The front shell of a round robot has a free strip reaching back on each side, which would spring outward if nothing held it. This part is fixed inside one strip and hooks on a 5 mm upright pin as the shell is pushed straight back into place. From the body's axis the pin stands 180 mm to the side and 46 mm forward, and rises 10 mm above a flat plate; the shell's inside radius is 199 mm. A proximity switch stands in the same plate, 166.3 mm to the side and 64.9 mm forward of the axis; its M8 nut lies on the plate, 15 mm across corners and 4 mm high. The shell must come off and go back on with the switch in place. Only light hand forces act. The right and left pins are mirror images, and one robot uses two blocks, so 600 are made a year.

All features run through the thickness, so the block is a profile routed from 8 mm ABS sheet, which glues well to a plastic shell and stays below the top of the pin. A 4 mm cutter passes the slot. A laser would melt and char ABS this thick, and the fumes contain hydrogen cyanide. A flat profile can also be turned over, so one piece serves both sides.

- The outer edge follows a 198.9 mm radius and leaves 0.1 mm for glue.
- The slot is 5.3 mm wide, so the strip can move only 0.3 mm in or out. It is open toward the rear and runs 2 mm past the pin, so the pin never stops the shell.
- The mouth widens to 8 mm, which catches the pin while the strip is still sprung 2 mm out of place. A mouth of 10.6 mm would leave only 0.2 mm at the tip beside it.
- The block is 24 mm long and reaches 5.5 mm inward of the pin, which leaves 2.85 mm of material beside the slot.

The switch sets the reach. Its nut reaches out to 173.8 mm to the side of the axis and the block's inner edge runs at 174.5 mm, so the block clears the nut by 0.7 mm as the shell slides on or off. A reach of 12 mm would overlap the nut by 5.8 mm. In the 2.85 mm beside the slot, 10 N at the tip, on a lever of 14 mm, gives 13 MPa, about a third of the strength of ABS.

The part in CadQuery (millimetres):

```python
"""Shell block. Glued in a wing of the front shell; its slot slides over a pin of the top plate, at the origin. Turned over, it serves the other side."""

import cadquery as cq

WALL = 3  # covers
BODY_R = 202
GLUE = 0.1
SHELL_BLOCK, SHELL_PIN_AT, SHELL_PIN_SLOT, SHELL_BLOCK_R = (5.5, 24, 8), (180, -46), 5.3, BODY_R - WALL - GLUE  # block: from its pin inward, where it passes a switch's nut; long, high
SHELL_PIN_MOUTH = 8

inward, length, height = SHELL_BLOCK
shell = cq.Workplane("XY").center(-SHELL_PIN_AT[0], -SHELL_PIN_AT[1]).circle(SHELL_BLOCK_R).extrude(height)
slot = (
    cq.Workplane("XY")
    .center(0, length / 2)
    .slot2D(2 * (length / 2 + 2) + SHELL_PIN_SLOT, SHELL_PIN_SLOT, 90)
    .extrude(height)
)
mouth = cq.Workplane("XY").center(0, length / 2).polygon(4, SHELL_PIN_MOUTH).extrude(height)  # lead-in

block = (
    cq.Workplane("XY")
    .box(36, length, height, centered=(False, True, False))  # runs on past the shell's radius, which trims it
    .translate((-inward, 0, 0))
    .edges("|Z and <X")
    .fillet(2)
    .intersect(shell)
    .cut(slot)
    .cut(mouth)
)

result = block
```
